- Holds the rear bearing of a hand-cranked shaft, 20 mm across, that drives a breaker's lift through mitre gears.
- Datum: the rear face of a 4.8 mm steel cross member, on the shaft's axis. The part is fixed to this face, round a 35 mm hole.
- It takes a plain bush, 23 mm outside and 15 mm long, pressed in as near the gear as possible.
- The gear's back turns at 41.2 mm. Its teeth push sideways at 58 mm with 0.65 kN (11 N m on a mean radius of 17 mm).
- A ball bearing about 20 mm in front of the datum carries the shaft's other end. The bush therefore takes 0.65 × 78/53 = 1 kN.
- A bar passes 34 mm below the axis.
- Slow turning, by hand, indoors. 150 a year.

The gear overhangs its bearing, so the bush should sit close behind it. The boss is a plain sleeve 40.9 mm long that reaches from the cross member to 0.3 mm short of the gear. The bush goes in at that end.

It is turned from mild steel S235, which welds readily to the cross member. The outside is 44 mm: round the 35 mm hole that leaves a seat 4 mm wide inside the chamfer, and the weld runs outside it. It also stays 12 mm clear of the bar below.

The 23 mm bore runs right through, so one cut makes the bush's seat, and ahead of the bush the 20 mm shaft has 1.5 mm of air all round. Chamfers of 0.5 mm at the mouths lead the bush in.

Bending at the weld is small: 1 kN × 33 mm on a section modulus of 7,700 mm³ gives about 4 MPa.

CAD program (build123d, mm):

```python
"""Winding boss."""

from build123d import *

T5 = 4.76
CROSS_Y = (-4, 132)
SCREW_AT = (-30, 76)
LIFT_BUSH_D = 23
MITRE_BACK = 34
CUT, FAR = Mode.SUBTRACT, 1200


def outline(points):
    """A face through corners (x, y), or (x, y, radius) where they are rounded."""
    if sum(a[0] * b[1] - b[0] * a[1] for a, b in zip(points, [*points[1:], points[0]])) < 0:
        points = points[::-1]
    face = Face(Wire.make_polygon([p[:2] for p in points]))
    for p in points:
        if len(p) > 2 and p[2]:
            face = face.fillet_2d(p[2], [face.vertices().sort_by_distance((p[0], p[1], 0))[0]])
    return face


def bosses(places, d, z0, z1, mode=Mode.ADD, plane=Plane.XY):
    with Locations(*[plane.location * Pos(x, y, (z0 + z1) / 2) for x, y in places]):
        Cylinder(d / 2, abs(z1 - z0), mode=mode)


def holes(places, d, z0=-FAR, z1=FAR, plane=Plane.XY):
    bosses(places, d, z0, z1, CUT, plane)


def bore(d, z0=-FAR, z1=FAR):
    holes([(0, 0)], d, z0, z1)


def turned(profile, mode=Mode.ADD):
    """Revolves corners (radius, z) about Z."""
    revolve(Plane.XZ * outline(profile), Axis.Z, mode=mode)


def stepped(z0, *steps, edge=0.5, root=0):
    """A shaft from z0 in steps (diameter, to z), chamfered at both ends. root rounds the foot of each shoulder."""
    profile = [(d / 2, z, root * (d < max(lower, upper))) for (lower, z), (upper, _) in zip(steps, steps[1:]) for d in (lower, upper)]
    r0, r1, z1 = steps[0][0] / 2, steps[-1][0] / 2, steps[-1][1]
    turned([(0, z0), (r0 - edge, z0), (r0, z0 + edge), *profile, (r1, z1 - edge), (r1 - edge, z1), (0, z1)])


def lead_in(d, *ends, edge=0.5):
    """Chamfers the mouths (z, way into the metal) of a bore."""
    for z, way in ends:
        turned([(0, z), (d / 2 + edge, z), (d / 2, z + way * edge), (0, z + way * edge)], CUT)


def chamfered_bore(d, z0, z1, edge=0.5):
    bore(d)
    lead_in(d, (z0, 1), (z1, -1), edge=edge)


outside = 44
inside = LIFT_BUSH_D
length = SCREW_AT[1] - MITRE_BACK - 0.3 - CROSS_Y[0] - T5
edge = 0.5

with BuildPart() as part:
    stepped(0, (outside, length), edge=edge)
    chamfered_bore(inside, 0, length, edge)

result = part.part
```
